A toothed belt runs under a robot's chassis plate, and an idler turns on its back. Design the fixed pin that the idler runs on.

Measured down from the plate's underside:
- idler from 11 to 31 mm, 34 mm outside, with two bearings 10 x 26 x 8 mm flush with its lower end (inner rings 15.1 mm outside), and a 22 mm opening at its upper end;
- belt's middle at 21.5 mm, pulling sideways with up to 700 N (two strands of 350 N).

The plate is 6 mm steel with an M6 thread through it. Everything is fitted from below. A 17 mm washer, 3 mm thick, is available for the lower end. The bearings' inner rings must be clamped, and the idler must not be able to creep up to the plate. 600 a year.

One long M6 screw through the pin does everything from below: it holds the pin to the plate and clamps the bearings. The pin is therefore a stepped sleeve with a 6.6 mm bore, turned from free-cutting steel and zinc-plated.

The journal is 9.99 mm. It ends 0.3 mm short of the lower bearing's face, so the washer presses on the inner ring and not on the pin. A 14.5 mm shoulder backs the upper inner ring without touching the outer one.

The foot is 24 mm across and 10 mm high. It starts 1 mm above the idler, whose opening is only 22 mm, so an idler that creeps up meets the foot.

At the journal's root the belt acts 6.5 mm away: 700 N x 6.5 mm on a 10 / 6.6 mm tube gives 57 MPa. At the plate, 15 N m tries to tip the foot; about 1.3 kN of screw tension prevents it, and an M6 gives several.

The part in FreeCAD (millimetres):

```python
"""Idler stud. The washer under its end clamps the bearings' inner rings; its foot keeps the idler from creeping up.

z = 0 is the idler's lower end and z points up; the plate's underside is at z = 31."""

import FreeCAD as App
import Part
from FreeCAD import Vector

IDLER_L = 20
STUD_L = 31
IDLER_BEARING = (10, 26, 8, 15.1)  # 6000


def turned(*corners):
    """The half section of a turned piece: (diameter, z), or (diameter, z, chamfer)."""
    points, outline = [Vector(c[0] / 2, 0, c[1]) for c in corners], []
    for k, (point, corner) in enumerate(zip(points, corners)):
        neighbours = (points[k - 1], points[(k + 1) % len(points)])
        outline += [point + (n - point).normalize() * corner[2] for n in neighbours] if len(corner) > 2 else [point]
    return Part.Face(Part.makePolygon(outline + outline[:1]))


CLEAR = {3: 3.4, 4: 4.5, 5: 5.5, 6: 6.6, 8: 9}
IDLER_STACK = 2 * IDLER_BEARING[2]

stud = turned((CLEAR[6], 0.3), (IDLER_BEARING[0] - 0.01, 0.3, 0.4), (IDLER_BEARING[0] - 0.01, IDLER_STACK), (14.5, IDLER_STACK), (14.5, IDLER_L + 1), (24, IDLER_L + 1, 0.3), (24, STUD_L, 0.5), (CLEAR[6], STUD_L)).revolve(Vector(0, 0, 0), Vector(0, 0, 1), 360)

result = stud
Part.show(result)
```
